Beside a robot's pedestal hang its air service unit, valve block and signal module. They need a housing that stays open at the front for access.

Datum: X = 0 at mid-length, Y = 0 at the back plane with the front toward -Y, Z = 0 under the floor.

- Two steel arms carry it from below, with M6 threads at X = -155 and 70, Y = -22 and -105.
- Units, width x height: 90 x 165 mm at X = -228; 100 x 165 at X = -42; 150 x 150 at X = 185. All are 120 mm deep, centred on Y = -105, with two M5 threads underneath at Y = -105 ± 24. Together they weigh 4.8 kg.
- A 10 mm hose or cable leaves behind each unit at Z = 100, through a bush for a 26 mm hole.
- Two cable plugs pass down at X = 230, Y = -86 and -124, and need 26 mm.
- Cross walls are fitted inside later.
- Dry hall, constant shaking. 1,000 a year.

Floor, back and roof are one strip of 2 mm DC01, bent twice into a C. The front stays open for access, and the cross walls slide in through it. DC01 bends cleanly at a 3 mm inner radius and takes paint well.

The units set the size. The tallest reaches Z = 167 on the floor, and with 180 mm overall the roof's underside is at 178, so 11 mm remain. Their fronts lie at Y = -165, and the shell ends at -175 to shield them. Behind them 43 mm is left for hose fittings. The length of 560 mm covers all three units, with 7 mm over at the left end and 20 mm at the right.

Every hole is cut in the flat: four of 6.6 mm for the arms, six of 5.5 mm for the units, two of 26 mm in the floor and three in the back. The shell therefore needs no drilling after bending. The weight goes from the units' feet through the floor to the arms, and the roof carries nothing.

The part in build123d (millimetres):

```python
"""Box shell."""

from types import SimpleNamespace as Sizes
from build123d import *

def shifted(places, by):
    return [(u + by[0], v + by[1]) for u, v in places]


CLEAR = {3: 3.4, 4: 4.5, 5: 5.5, 6: 6.6, 8: 9, 10: 11, 12: 13.5, 16: 17.5, 24: 25}
BOX = Sizes(long=560, deep=175, high=180, sheet=2, bend=3, middle=40, panels=(-135, 45), arms=(-155, 70), row=-105, level=100)
BOX_UNITS = {"Air service unit": Sizes(x=-228, long=90, high=165, slices=1, grams=1400, sold="air filter and regulator G1/2, 6 bar"),
             "Valve block": Sizes(x=-42, long=100, high=165, slices=3, grams=1900, sold="solenoid valve block 24 V 2 W, 3/2, bistable"),
             "Signal module": Sizes(x=185, long=150, high=150, slices=3, grams=1500, sold="PROFIBUS input and output module 24 V, IP67, with a B-coded bus socket and an L-coded supply socket")}
BOX_PORT, BOX_DROPS = 26, {"bus": (230, BOX.row + 19), "supply": (230, BOX.row - 19)}
BOX_SCREWS = [(x, y) for x in BOX.arms for y in (-22, -105)]
UNIT_SCREWS = [(0, -24), (0, 24)]


def spot(face, at=(0, 0)):
    """A place on a face, with Z out of the metal."""
    (sign, axis), level = face
    k = "XYZ".index(axis)
    point, normal = list(at), [0, 0]
    point.insert(k, level)
    normal.insert(k, 1 if sign == "+" else -1)
    return Plane(tuple(point), x_dir=(0, 1, 0) if k == 0 else (1, 0, 0), z_dir=tuple(normal)).location


def outline(points):
    """A polygon; a third number rounds that corner."""
    with BuildSketch() as sketch:
        with BuildLine():
            Polyline(*[p[:2] for p in points], close=True)
        make_face()
        for p in points:
            if len(p) > 2:
                fillet(sketch.vertices().sort_by_distance((*p[:2], 0))[0], p[2])
    return sketch.face()


def box_holes():
    """Diameter and place of each hole in the floor of the equipment box."""
    return [(CLEAR[6], p) for p in BOX_SCREWS] + [(CLEAR[5], p) for u in BOX_UNITS.values() for p in shifted(UNIT_SCREWS, (u.x, BOX.row))] + [(BOX_PORT, p) for p in BOX_DROPS.values()]


t, r = BOX.sheet, BOX.bend
with BuildPart() as part:
    with BuildSketch(Plane.YZ):
        add(outline([(-BOX.deep, 0), (0, 0, r + t), (0, BOX.high, r + t), (-BOX.deep, BOX.high), (-BOX.deep, BOX.high - t), (-t, BOX.high - t, r), (-t, t, r), (-BOX.deep, t)]))
    extrude(amount=BOX.long / 2, both=True)
    for d, p in box_holes():
        with Locations(p):
            Cylinder(d / 2, 3 * t, mode=Mode.SUBTRACT)
    with Locations(*[spot(("+Y", 0), (u.x, BOX.level)) for u in BOX_UNITS.values()]):
        Cylinder(BOX_PORT / 2, 3 * t, mode=Mode.SUBTRACT)

result = part.part
```
